- The visible cover of the upper half of a giant spider's abdomen. It should look scaly and feel soft.
- It lies on a foam dome: 445 mm long, 408 mm wide and 160 mm high, flat below.
- The foam has two lengthwise furrows, 7 mm deep, their bottoms about 109 mm to each side of the middle at the widest place.
- Datum: the waist's pivot, on the dome's flat underside. The foam's rounded front is cut off 26 mm behind it. A rubber ball of 55 mm radius sits on the pivot and must pass the opening without rubbing.
- At the tail, two rubber cones, 38 mm across, stand through the cover, 84 mm to each side and 82 mm above the flat.
- The edge meets the lower half's cover in one plane and is sealed to it; the seal is slit for repairs.
- Moves with the abdomen, 12 degrees up. Indoors, colour to order, 50 a year.

Silicone is soft, takes pigment through and through, and bonds to a silicone seal that can be slit and closed again. I use a liquid grade that cures cold, poured into an open mould. The foam is laid in with a stretch mesh round it, and the skin forms in the gap. At 50 a year a mould closed by hand is enough.

The base is 3 mm thick. The cavity carries the texture: staggered six-sided scales that rise 3.5 mm. Their places are slightly uneven, so that the rows don't look machined.

The outside follows the foam's furrows, which keeps about 3 mm there instead of filling them. A ridge 5 mm high runs beside each and makes it look deeper. All relief fades out toward the front and the tail.

The front opening has a radius of 50 mm. The ball measures 48.5 at that place, so 1.5 mm stays free. Two holes of 38.2 mm let the cones through. The lower edge is flat, for the seam.

The part in FreeCAD (millimetres):

```python
"""Upper abdomen skin."""

import math
import FreeCAD as App
import Part
from FreeCAD import Vector

SIDES = (1, -1)  # left, right
SLIP = 0.2  # play of tabs, spigots and glued seats
THROAT_U, THROAT_R = 26, 50
SPINNERET_AT = (84, 392, 82)
SPINNERET_D = 38
SKIN = 3
ABDOMEN, ABDOMEN_UP = (14, 245, 476, 207, 2.05, 2.2), 163
GROOVE_ANGLE = 56
GROOVE_DEPTH = 7
GROOVE_RIDGE = 5
SCALES, SCALE_HEIGHT = (15, 24), 3.5  # pairs of rows, and scales in a row


def half_carved(arches):
    cuts = [arches[0], arches[-1], [arch[0] for arch in arches] + [arch[-1] for arch in reversed(arches)]]
    for near, far in zip(arches, arches[1:]):
        for j, (a, b, c, d) in enumerate(zip(near, near[1:], far[1:], far)):
            cuts += [(a, b, c), (a, c, d)] if j % 2 else [(a, b, d), (b, c, d)]
    faces = [Part.Face(Part.makePolygon([*cut, cut[0]])) for cut in cuts]
    return Part.makeSolid(Part.Shell(faces))


def plan(shape, s, inset):
    """A shell's outline at s (0 in front, pi at the rear): its y, and the share of the full width that it has there."""
    front, widest, rear, _, *fullness = shape
    c = math.cos(s)
    reach, n = (widest - front, fullness[0]) if c > 0 else (rear - widest, fullness[1])
    return widest - (reach - inset) * c, max(1 - abs(c) ** n, 0) ** (1 / n)


def dome_point(shape, height, s, turn, inset):
    y, share = plan(shape, s, inset)
    return Vector((shape[3] - inset) * share * math.cos(turn), y, (height - inset) * share * math.sin(turn))


def abdomen_body(wall=0):
    """Upper half of the abdomen, dome up: six-sided scales in staggered rows, and two furrows, each with a ridge beside it."""
    rows, columns = 16 if wall else 3 * SCALES[0], 2 * SCALES[1]
    first, last = math.acos((ABDOMEN[1] - THROAT_U) / (ABDOMEN[1] - ABDOMEN[0] - wall)), math.pi - 0.12
    furrows = [round(columns * angle / 180) for angle in (GROOVE_ANGLE, 180 - GROOVE_ANGLE)]
    arches = [[] for _ in range(rows + 1)]
    for j in range(columns + 1):
        if wall and j % 3 and all(abs(j - furrow) > 1 for furrow in furrows):
            continue
        for i, arch in enumerate(arches):
            loose = not wall and 0 < i < rows and 0 < j < columns
            peak = loose and i % 3 == j % 2
            place = i + loose * (j % 2 / 2 + 0.3 * peak + 0.17 * math.sin(2.3 * i + 1.3 * j * j) - 0.3)
            aside = 0.2 * math.sin(1.1 * i * i + 2.9 * j) * (loose and j not in furrows)
            s, fade = first + (last - first) * place / rows, min(1, 12 * i / rows, 8 - 8 * i / rows)
            ridge = loose and j in (furrows[0] - 1, furrows[1] + 1)
            relief = GROOVE_DEPTH if j in furrows else -GROOVE_RIDGE if ridge else -SCALE_HEIGHT * peak
            arch.append(dome_point(ABDOMEN, ABDOMEN_UP, s, math.pi * (j + aside) / columns, wall + relief * fade * math.sin(s)))
    return half_carved(arches)


def throat():
    return Part.makeCylinder(THROAT_R, THROAT_U + 14, Vector(0, 0, 0), Vector(0, 1, 0))


def spinneret_sockets():
    x, y, z = SPINNERET_AT
    return [Part.makeCylinder((SPINNERET_D + SLIP) / 2, 140, Vector(s * x, y, z), Vector(0, 1, 0)) for s in SIDES]


skin = abdomen_body().cut(abdomen_body(SKIN))
skin = skin.cut(throat())
for socket in spinneret_sockets():
    skin = skin.cut(socket)

result = skin.removeSplitter()
Part.show(result)
```
